On the inside of a robot's side wall, an M5 screw pushes a belt's idler axle outward to tension the belt. This part holds that screw.

Requirements, in mm from the block's middle and the wall's inner face:
- The screw's axis runs parallel to the wall, 9.5 off it.
- The wall is 6 thick, may be recessed by 1 to suit the part, and has countersunk holes for M4 x 12 screws, 7.5 to either side of the axis.
- The tail that the screw pushes on comes as near as 7 from the middle.
- The screw pushes back with 250 N in use, and 400 N if the axle's clamp slips.
- A lock nut bears on the end away from the tail.
- Yearly need: 200. Dry, indoors.

The push acts along the wall, so a recess should take it and leave the M4 screws only to hold the block down. The sole sits 1 mm deep in the wall. On the 18 mm of straight end face, 400 N gives 22 MPa. The same push, 10.5 mm above the sole, tips the block about an edge 6 mm from the screws: 700 N, or 350 N on each.

The block is 12 long, which clears the tail by 1 mm and gives the M5 screw 12 mm of thread. It is 24 wide and 16 high; that leaves 3 mm of metal over the M5 thread and 3 mm between it and each M4 thread. Corners of 3 mm radius match what an end mill leaves in the recess.

It is milled from 6061 flat bar in two set-ups, then drilled and tapped in a jig.

CAD program (build123d, mm):

```python
"""Jack block. Its sole lies in the wall's seat at z = 0."""

import math
from build123d import *

TAPPED = {2: 6.5, 3: 7.5, 4: 8.5, 5: 9}  # depth of blind threads
PITCH = {2: 0.4, 3: 0.5, 4: 0.7, 5: 0.8, 8: 1.25}
JACK_THREAD = 5
JACK_H = 9.5
JACK_BLOCK = (12, 24, 16)
JACK_R = 3
JACK_SEAT = 1
JACK_PITCH = 15


def frame(origin, z_dir, x_dir=None):
    return Location(Plane(origin=origin, z_dir=z_dir, x_dir=x_dir))


def chamfered(outline):
    """The corners (diameter, z) of a turned outline; a third number is that corner's chamfer."""
    points = []
    for k, (d, z, *cut) in enumerate(outline):
        for d2, z2, *_ in (outline[k - 1], outline[(k + 1) % len(outline)]) if cut else ():
            share = cut[0] / math.hypot((d2 - d) / 2, z2 - z)
            points.append((d + (d2 - d) * share, z + (z2 - z) * share))
        if not cut:
            points.append((d, z))
    return points


def half_section(outline):
    with BuildSketch(Plane.XZ, mode=Mode.PRIVATE) as sketch:
        with BuildLine():
            Polyline(*[(d / 2, z) for d, z in chamfered(outline)], close=True)
        make_face()
    return sketch.sketch


def blind_thread(m, depth=None):
    """Thread at its major diameter, and the tap drill's run-out and point beyond it."""
    depth, core = depth or TAPPED[m], m - PITCH[m]
    full = depth + 3 * PITCH[m]
    with BuildPart(mode=Mode.PRIVATE) as tool:
        revolve(half_section([(0, 0), (m, 0), (m, -depth), (core, -depth), (core, -full), (0, -full - 0.3 * core)]), Axis.Z)
    return tool.part


JACK_SOLE = [frame((0, end * JACK_PITCH / 2, 0), (0, 0, -1)) for end in (-1, 1)]
JACK_BORE = frame((JACK_BLOCK[0] / 2, 0, JACK_SEAT + JACK_H), (1, 0, 0))

with BuildPart() as block:
    with BuildSketch():
        RectangleRounded(*JACK_BLOCK[:2], JACK_R)
    extrude(amount=JACK_BLOCK[2])
    with Locations(*JACK_SOLE):
        add(blind_thread(4), mode=Mode.SUBTRACT)
    with Locations(JACK_BORE):
        Hole(JACK_THREAD / 2)

result = block.part
```
